Loose wear rings keep a pool cleaner's trailing hose off the floor. Something has to keep each ring in its place along the hose, and to hold the foam scrubber at the tip.
- Hose: soft PVC, 16 mm outside, with twelve shallow flutes. It must still bend freely between these parts.
- Wear rings: 22 mm bore, 38 mm outside. They turn and slide between two stops.
- Scrubber: foam tube, 21 mm bore and 78 mm long, pushed over two of these parts from the tip.
- It stays put while the hose whips, and it is fitted by pushing it along the hose.
- Sand, chlorine and sun.
- Twelve to a cleaner, so 480,000 a year.

At 480,000 a year this has to be one small moulding with no second operation and no fastener: a plain tube of ASA that holds by its fit.

The bore is 15.6 mm in the middle and 16 mm at the ends. The soft hose enters easily and is then squeezed by 0.4 mm. Two bore pins meet in the middle, so this waist is also the draft that the mould needs.

Outside it is 23.5 mm across, 1.5 mm more than a wear ring's bore, so a ring can't ride over it. The same diameter stretches the scrubber's 21 mm bore and grips the foam. One end tapers over 4 mm, and the other, which meets the foam first, is rounded.

A length of 28 mm keeps it square on the hose but leaves the hose free to bend between sleeves.

The model, in CadQuery:

```python
"""Sleeve."""

import cadquery as cq

TAIL_D = 16
SLEEVE_D, SLEEVE_L = 23.5, 28

bore, end, r = TAIL_D / 2 - 0.2, SLEEVE_L / 2, SLEEVE_D / 2
sleeve = (
    cq.Workplane("XZ")
    .polyline([
        (bore, 0),
        (bore + 0.2, -end),
        (bore + 1.5, -end),
        (r - 0.2, -end + 4),
        (r, 0),
        (r - 0.3, end),
        (bore + 0.2, end),
    ])
    .close()
    .revolve(360, (0, 0, 0), (0, 1, 0))
)
sleeve = sleeve.edges(cq.selectors.NearestToPointSelector((0, 0, -end + 4))).fillet(4)
sleeve = sleeve.faces(">Z").edges(cq.selectors.RadiusNthSelector(-1)).fillet(1.5)

result = sleeve
```
